This cover closes the right-hand end of an air cylinder in a valve drive. It also leads air from a gallery in the cylinder's wall to the outer side of the piston.

Take the bore's axis at the joint as datum. The bore is 75 mm and opens to 76.5 mm at its mouth. The gallery is a 5 mm hole, 36 mm to the rear and 25.5 mm down. Four M6 threads lie 30.5 mm to front and rear, 35 mm up and down. The housing's end reaches 42 mm to the front, 57 mm to the rear, 52 mm up and 50.5 mm down; stay within that outline.

At full travel the piston's crown comes 8.3 mm past the joint. It is 71 mm across there and tapers at 45° to 62.4 mm over its last 4 mm. An endless rubber cord, 1.8 mm thick, will seal the joint.

Air pressure is 8 bar at most. The room is hosed down. We need 3,000 a year.

The cap needs a hollow for the piston, a seal groove and an air channel, all open toward the joint. A die forms them in one pull, so it is die-cast in aluminium A380, with draft, and powder-coated. The screw holes are cast too, tapering to about 6.5 mm.

The hollow is 72 mm across at the joint and narrows at 45° like the crown; the two cones stay about 0.8 mm apart. The middle bulges out to 26 mm, with a wall of about 4 mm.

One groove, 2.2 mm wide and 1.4 mm deep, runs round the bore and loops out round the gallery. It squeezes the cord by 22%. Straight walls would drag on the die, so the groove narrows to 2 mm at its floor, which gives each wall 4° of draft. The cord fills 87% of the groove. Inside that loop, a channel 4 mm wide and deep takes the air from gallery to hollow, so one seal serves both.

At 8 bar the air pushes with 0.8 × π × 39.4² = 3.9 kN, about 1 kN on each screw. The flange they clamp is 10 mm thick. Pockets 5 mm deep in its joint face keep the walls even.

The part in FreeCAD (millimetres):

```python
"""Right cap."""

import FreeCAD as App
import Part
from FreeCAD import Vector
from math import acos, atan2, cos, degrees, hypot, radians, sin, sqrt, tan

BULGE_R = 42
FRONT, BACK, BOTTOM, SHOULDER, TOP, DECK = -37, 42, -48, 43.5, 52, 24
HUMP = 51
PORT_PAD = 57
CAP_SCREWS = [(y, z) for y in (-30.5, 30.5) for z in (-35, 35)]
CAP_T, CAP_H, BOSS_R = 10, 26, 35.5
GALLERY = (36, -25.5)
SEAL_R = 39.4
SEAL_DEPTH = 1.4

ORIGIN, X_DIR, Z_DIR = Vector(0, 0, 0), Vector(1, 0, 0), Vector(0, 0, 1)


def line(a, b):
    return Part.LineSegment(a, b).toShape()


def arc(a, b, c):
    return Part.Arc(a, b, c).toShape()


def outline(points, inset=0):
    """A closed wire in XY; a third number rounds that corner.

    With every corner rounded, inset moves the whole wire inward.
    """
    pts = [Vector(p[0], p[1], 0) for p in points]
    following = pts[1:] + pts[:1]
    inside = 1 if sum(a.cross(b).z for a, b in zip(pts, following)) > 0 else -1
    corners = []
    for i, p in enumerate(points):
        if len(p) == 2:
            corners.append([pts[i]])
            continue
        u = (pts[i] - pts[i - 1]).normalize()
        v = (following[i] - pts[i]).normalize()
        turn = 1 if u.cross(v).z > 0 else -1
        a = Vector(-u.y, u.x, 0) * turn  # from each side toward the arc's centre
        b = Vector(-v.y, v.x, 0) * turn
        centre = pts[i] + (a + b) * (p[2] / (1 + a.dot(b)))
        r = p[2] - turn * inside * inset
        corners.append([centre - a * r, centre - (a + b).normalize() * r, centre - b * r])
    edges = []
    for i, corner in enumerate(corners):
        last = corners[i - 1][-1]
        if (corner[0] - last).Length > 1e-6:
            edges.append(line(last, corner[0]))
        if len(corner) == 3:
            edges.append(arc(*corner))
    return Part.Wire(edges)


def turned(points):
    """Revolves (radius, height) points about the z axis."""
    section = Part.Face(outline(points)).rotated(ORIGIN, X_DIR, 90)
    return section.revolve(ORIGIN, Z_DIR, 360)


def drafted(points, height, taper):
    """Extrudes an outline upward from z = 0; it narrows toward the top."""
    top = outline(points, height * tan(radians(taper))).translated(Vector(0, 0, height))
    return Part.makeLoft([outline(points), top], True, True)


def rod(d, start, end, at, taper):
    """Round bosses or holes along z; they narrow from start to end."""
    tip = d / 2 - (end - start) * tan(radians(taper))
    return [Part.makeCone(d / 2, tip, end - start, Vector(x, y, start)) for x, y in at]


def housing_outline():
    """The outline that the cap shares with the housing's end, without the housing's raised faces: x toward the rear, y up."""
    # the bulge is a corner of radius BULGE_R, run into the front by fillets of 8
    angle = acos((8 - FRONT) / (BULGE_R + 8))
    bulge_x = -BULGE_R / cos(angle)
    bulge_y = (BULGE_R + FRONT * cos(angle)) / sin(angle)
    return [(FRONT, BOTTOM, 1.5), (BACK - 3, BOTTOM, 1.5), (BACK, -42, 1.5), (HUMP, -42, 1.5), (HUMP, 4, 1.5), (BACK, 10, 3),
            (BACK, SHOULDER, 4), (DECK + 1, SHOULDER, 3), (DECK, TOP, 3), (-DECK, TOP, 3), (-DECK - 1, SHOULDER, 3), (FRONT, SHOULDER, 4),
            (FRONT, bulge_y, 8), (bulge_x, 0, BULGE_R), (FRONT, -bulge_y, 8)]


GALLERY_R, GALLERY_ANGLE = hypot(*GALLERY), degrees(atan2(GALLERY[1], GALLERY[0]))


def keyhole(grow):
    """The line of the cap's seal round bore and gallery, moved outward by grow."""
    r, half, neck = SEAL_R + grow, 4.3 + grow, 3 - grow
    cy = half + neck
    cx = sqrt((r + neck) ** 2 - cy ** 2)
    centre = Vector(cx, cy, 0)
    inward = centre * (-1 / (r + neck))
    a = centre + inward * neck
    m = centre + (inward + Vector(0, -1, 0)).normalize() * neck
    b = Vector(cx, half, 0)
    c = Vector(GALLERY_R, half, 0)
    a2, m2, b2, c2 = [Vector(p.x, -p.y, 0) for p in (a, m, b, c)]
    wire = Part.Wire([
        arc(a, Vector(-r, 0, 0), a2),
        arc(a2, m2, b2),
        line(b2, c2),
        arc(c2, Vector(GALLERY_R + half, 0, 0), c),
        line(c, b),
        arc(b, m, a)])
    return Part.Face(wire).rotated(ORIGIN, Z_DIR, GALLERY_ANGLE)


def channel_outline(r, z):
    """A slot of radius r that ends at the gallery, along x."""
    x1, x2 = GALLERY_R - 16, GALLERY_R
    return Part.Wire([
        line(Vector(x1, -r, z), Vector(x2, -r, z)),
        arc(Vector(x2, -r, z), Vector(x2 + r, 0, z), Vector(x2, r, z)),
        line(Vector(x2, r, z), Vector(x1, r, z)),
        arc(Vector(x1, r, z), Vector(x1 - r, 0, z), Vector(x1, -r, z))])


CAP_POCKETS = [  # they keep the walls even
    [(-21.5, 49.5), (-24, 35.7), (-12, 40.6), (0, 42.5), (12, 40.6), (24, 35.7), (21.5, 49.5)],
    *[[(side * x, y) for x, y in ((34.5, -45.7), (5, -45.7), (5, -42.5), (23.5, -36.5), (26, -41.5), (34.5, -41.5))] for side in (1, -1)],
    [(42.5, 4), (48.7, 1.5), (48.7, -39.7), (37, -39.7), (37, -33), (43.3, -29), (43.3, -22), (39.7, -16), (42.5, -6)],
    [(39.7, 15), (39.7, 40.5), (36.8, 40.5), (36.8, 31), (32, 28.3)]]

cap = drafted(housing_outline(), CAP_T, 2)
cap = cap.makeFillet(1, [e for e in cap.Edges if e.CenterOfMass.z > CAP_T - 0.01])

# steps along deck and sole
for corners in (
        [(SHOULDER - 1, CAP_T), (SHOULDER, CAP_T - 1.5), (TOP + 1, CAP_T - 2.5), (TOP + 1, CAP_T)],
        [(BOTTOM + 5, CAP_T), (BOTTOM - 1, CAP_T), (BOTTOM - 1, CAP_T - 2.5), (BOTTOM + 4, CAP_T - 1.5)]):
    step = Part.makePolygon([Vector(-PORT_PAD, y, z) for y, z in corners + corners[:1]])
    cap = cap.cut(Part.Face(step).extrude(Vector(2 * PORT_PAD, 0, 0)))

boss = turned([(0, CAP_T - 1), (BOSS_R + 1.5, CAP_T - 1), (BOSS_R + 1.5, CAP_T), (BOSS_R, CAP_T, 1), (BOSS_R - 1.5, CAP_H - 2.5, 1.5), (14, CAP_H, 200), (0, CAP_H)])
cap = cap.fuse(boss).removeSplitter()
for pin in rod(8, CAP_T - 1, CAP_T + 7, [(0, BOSS_R - 1)], 8):
    cap = cap.fuse(pin).removeSplitter()
cap = cap.cut(turned([(0, 0), (36, 0), (35.7, 5, 1), (31.2, 9.5, 2), (30, CAP_H - 6.3, 2), (14, CAP_H - 4, 150), (0, CAP_H - 4)]))

# seal groove, 2.2 wide at the joint and 2 at its floor: 4 degrees of draft on each wall
outer, inner = [Part.makeLoft([keyhole(side * 1.1).Wires[0], keyhole(side).Wires[0].translated(Vector(0, 0, SEAL_DEPTH))], True, True) for side in (1, -1)]
cap = cap.cut(outer.cut(inner))

# air channel from the gallery
channel = Part.makeLoft([channel_outline(2, 0), channel_outline(2 - 4 * tan(radians(5)), 4)], True, True)
cap = cap.cut(channel.rotated(ORIGIN, Z_DIR, GALLERY_ANGLE))

for corners in CAP_POCKETS:
    cap = cap.cut(drafted([(x, y, 0.9) for x, y in corners], 5, 4.5))
for hole in rod(7.6, 0, CAP_T, CAP_SCREWS, 3):
    cap = cap.cut(hole)

result = cap.removeSplitter()
Part.show(result)
```
